Please design a cover for the free end of a robot's beam. Two belt-tensioning screws stick out there, and maintenance staff reach past them.

The beam is 300 wide and 125 high and ends in a welded plate 15 thick, of the same width and height. Measured from the beam's underside, the plate has M5 threads in each side edge at 25 and 100 up, in the middle of its thickness. The hexagon heads of the tensioning screws stand 5.3 mm out of its outer face, 98 up. Fitters remove the cover whenever they tension the belt. It carries no load beyond a knock from a tool or an elbow. 120 a year.

The threads are in the side edges of the end plate, so a simple U pushed over the end reaches all of them. It needs two bends and no welding.

The inside width is 300 mm, to fit the beam. The web stands 11 mm off the end plate, which leaves 5.7 mm over the screw heads. The legs are 48 mm long and lap 20 mm onto the beam's sides, covering the joint between plate and beam. The height is the beam's own 125 mm; top and bottom stay open.

Steel DC01 of 2 mm takes a knock without denting as readily as thinner sheet. Each leg has two 5.5 mm holes, so four short M5 screws from the sides release the cover when the belt needs tensioning. It is laser-cut, bent and painted.

CAD program (OpenSCAD, mm):

```openscad
// Beam cap.

$fn = 96;

SHEET = 2;
PLATE = 15;
BEAM_W = 300;
BEAM_H = 125;
BEAM_CAP_X = [-28, 20];  // back of the web, ends of the flanges
BEAM_CAP_SCREWS = [25, 100];
CLEAR_5 = 5.5;  // clearance hole for M5
eps = 0.01;

// The area within one face of the folded sheet, open end at x = end.
module sheet_face(inset, radius, end) {
    half = BEAM_W / 2 + SHEET - inset;
    hull() {
        for (side = [-1, 1])
            translate([BEAM_CAP_X[0] + inset + radius, side * (half - radius)])
                circle(r = radius);
        translate([end - 1, -half])
            square([1, 2 * half]);
    }
}

// The section of a folded sheet; the inside radius is one thickness.
module folded() {
    difference() {
        sheet_face(0, 2 * SHEET, BEAM_CAP_X[1]);
        sheet_face(SHEET, SHEET, BEAM_CAP_X[1] + eps);
    }
}

difference() {
    linear_extrude(BEAM_H)
        folded();

    // Screw holes through both flanges
    for (z = BEAM_CAP_SCREWS)
        translate([-PLATE / 2, 0, z])
            rotate([90, 0, 0])
                cylinder(d = CLEAR_5, h = BEAM_W + 2 * SHEET + 2 * eps, center = true);
}
```
